Between the body of a vacuum valve and its air cylinder sits a cover that guides the stem and lets in the air. Heights are from its underside.

- Below: a plate rim, 44.7 mm in diameter and 1.5 mm thick, starts 0.3 mm under the datum; it is centred and clamped.
- Bush: 12.05 mm outside, 15 mm long, upper end at 11.7.
- Stem: 9.92 mm, sealed by a 10 × 2 mm O-ring.
- Cylinder: 33 mm bore, end face at 15.2, sealed by a 30 × 1.5 mm O-ring. The piston stops at 22.2.
- Four M4 screws pass through on a 50.8 mm circle.
- Air at up to 0.64 MPa enters from the side by a G1/8 female port, whose fitting seals on a flat, and must reach the space under the piston.
- Air from a bellows below, within 12 mm of the axis, must escape outside.
- Light weight matters; the valve is baked at 150 °C, and the actuator then reaches about 140 °C.

Yearly quantity: 300.

No vacuum touches this part and weight counts, so it is 6061, turned from bar and anodised. Bush seat and stem gland are cut in one chucking, because the seal must run true to the guide.

The G1/8 thread sets the height: 9.73 mm in a 15.2 mm disc leaves 2.7 mm above, and 1.5 mm below where the plate's recess lies under it. It enters between two screws, through a flat milled 1.2 mm deep and 16 mm wide. A 3 mm drilling at 12 mm radius carries the air up to the piston.

A spigot, 32.9 mm wide and 5 mm high, centres the cylinder. Its groove squeezes the 1.5 mm cord 20%. The stem's gland is 13.4 mm wide and squeezes its ring only 13%, to keep drag low.

Underneath, a recess 44.8 mm wide and 1.2 mm deep centres the plate, and a 2 mm groove runs from near the bush to the rim as the bellows' vent. At 56.8 mm outside, 0.85 mm of metal remains beyond each screw hole.

The part in CadQuery (millimetres):

```python
"""Bonnet."""

import cadquery as cq

EDGE = 0.3  # broken edges
PLAY = 0.1  # on the spigot's diameter; the stem's hole has twice this
BONNET_D = 56.8
GLAND_D = 13.4
GLAND_Z = 13
GLAND_W = 2.5
SPIGOT_GROOVE_D = 30.6
SPIGOT_GROOVE_Z = 17
SPIGOT_GROOVE_W = 2
RECESS_D = 44.8
RIM_T = 1.5
RIM_PROUD = 0.3
STEM_D = 10
BONNET_T, SCREW_CIRCLE, SCREWS, SCREW_HOLE = 15.2, 50.8, 4, 4.3
BORE = 33
SPIGOT_H = 5
BUSH_D = 12
BUSH_SEAT = 10.5
PORT_D = 9.73
PORT_THREAD = 9
PORT_CORE = 8.8
PORT_DEEP = 17
PORT_ANGLE, PORT_FLAT, FEED_D, FEED_R = 135, 1.2, 3, 12  # the fitting's ring seals on the flat
VENT_W = 2
VENT_DEEP = 3
VENT_FROM = 9
RECESS_DEEP = RIM_T - RIM_PROUD
PORT_X, PORT_Z = BONNET_D / 2 - PORT_FLAT, BONNET_T / 2


def disc(d, z, height):
    """A round boss or bore on the piece's axis, from z upward."""
    return cq.Workplane("XY", origin=(0, 0, z)).circle(d / 2).extrude(height)


def ring(outer, inner, z, height):
    """A sleeve or groove on the piece's axis, from z upward."""
    return cq.Workplane("XY", origin=(0, 0, z)).circle(outer / 2).circle(inner / 2).extrude(height)


top = BONNET_T + SPIGOT_H
bonnet = (
    disc(BONNET_D, 0, BONNET_T)
    .edges("%CIRCLE").chamfer(EDGE)
    .union(disc(BORE - PLAY, BONNET_T, SPIGOT_H))
    .faces(">Z").edges().chamfer(EDGE)
    .cut(ring(BORE, SPIGOT_GROOVE_D, SPIGOT_GROOVE_Z, SPIGOT_GROOVE_W))
    .cut(disc(RECESS_D, 0, RECESS_DEEP))
    .cut(disc(BUSH_D, RECESS_DEEP, BUSH_SEAT))
    .faces("|Z").faces(">Z[1]").edges(cq.selectors.RadiusNthSelector(0)).chamfer(EDGE)
    .cut(disc(STEM_D + 2 * PLAY, 0, top))
    .cut(disc(GLAND_D, GLAND_Z, GLAND_W))
)

screws = (
    cq.Workplane("XY")
    .polarArray(SCREW_CIRCLE / 2, -PORT_ANGLE, 360, SCREWS)
    .circle(SCREW_HOLE / 2)
    .extrude(top)
)
bonnet = bonnet.cut(screws)

port = cq.Workplane("YZ", origin=(PORT_X, 0, PORT_Z))
bonnet = (
    bonnet
    .cut(port.rect(BONNET_D, BONNET_D).extrude(2 * PORT_FLAT))
    .cut(port.circle(PORT_D / 2).extrude(-PORT_THREAD))
    .cut(port.circle(PORT_CORE / 2).extrude(-PORT_DEEP))
)

# from the port to the room under the piston
feed = cq.Workplane("XY", origin=(FEED_R, 0, PORT_Z)).circle(FEED_D / 2).extrude(top - PORT_Z)
vent = (
    cq.Workplane("XY", origin=(0, -BONNET_D / 2, 0))
    .slot2D(BONNET_D - 2 * VENT_FROM + VENT_W, VENT_W, 90)
    .extrude(VENT_DEEP)
)

result = bonnet.cut(feed).cut(vent)
```
